Two 6004 ball bearings on a 20 mm stainless spindle must stand 26 mm apart, and this sleeve keeps their inner rings, which are 27 mm across at the shoulder, at that distance. A thin M12 nut clamps the whole stack along the spindle, with an estimated 5 kN; round the sleeve, without touching it, stands a fixed spacer of the same length with a 37 mm bore, between the outer rings. The sleeve turns with the spindle in a space that is normally dry, and 300 are needed a year.

The sleeve may touch only the inner rings, so its outside is 25 mm, 1 mm inside their shoulder on each side and 6 mm clear of the fixed spacer. The bore is 20.1 mm: it slides over the spindle without locating on it, which is the bearings' job.

Its thinnest contact lies between the bearing's own rounded corner, which can reach 1 mm out from the 20 mm bore, and the sleeve's outer 0.4 mm chamfer. That is a ring from 22 to 24.2 mm, about 80 mm², so 5 kN presses on it with 63 MPa. Stainless 303 carries that easily, expands like the spindle and doesn't rust if liquid gets in.

The length matters most. If it differed from the outer spacer's, tightening the nut could load the balls sideways. I bore it from tube, part it off and face both ends parallel to 26 mm, matched to its partner.

The part in CadQuery (millimetres):

```python
"""Inner spacer."""

import cadquery as cq

LEAD_IN = 0.4
BEARINGS = {"6004": (20, 42, 12, 27), "626": (6, 19, 6, 10.2), "625": (5, 16, 5, 8.5), "706A": (6, 17, 6, 9.6)}  # bore, outside, width, inner ring
bearing_gap = 26

spindle_d = BEARINGS["6004"][0]

spacer = (
    cq.Workplane("XY")
    .circle(25 / 2)
    .circle((spindle_d + 0.1) / 2)
    .extrude(bearing_gap)
    .faces("|Z")
    .edges()
    .chamfer(LEAD_IN)
)

result = spacer
```
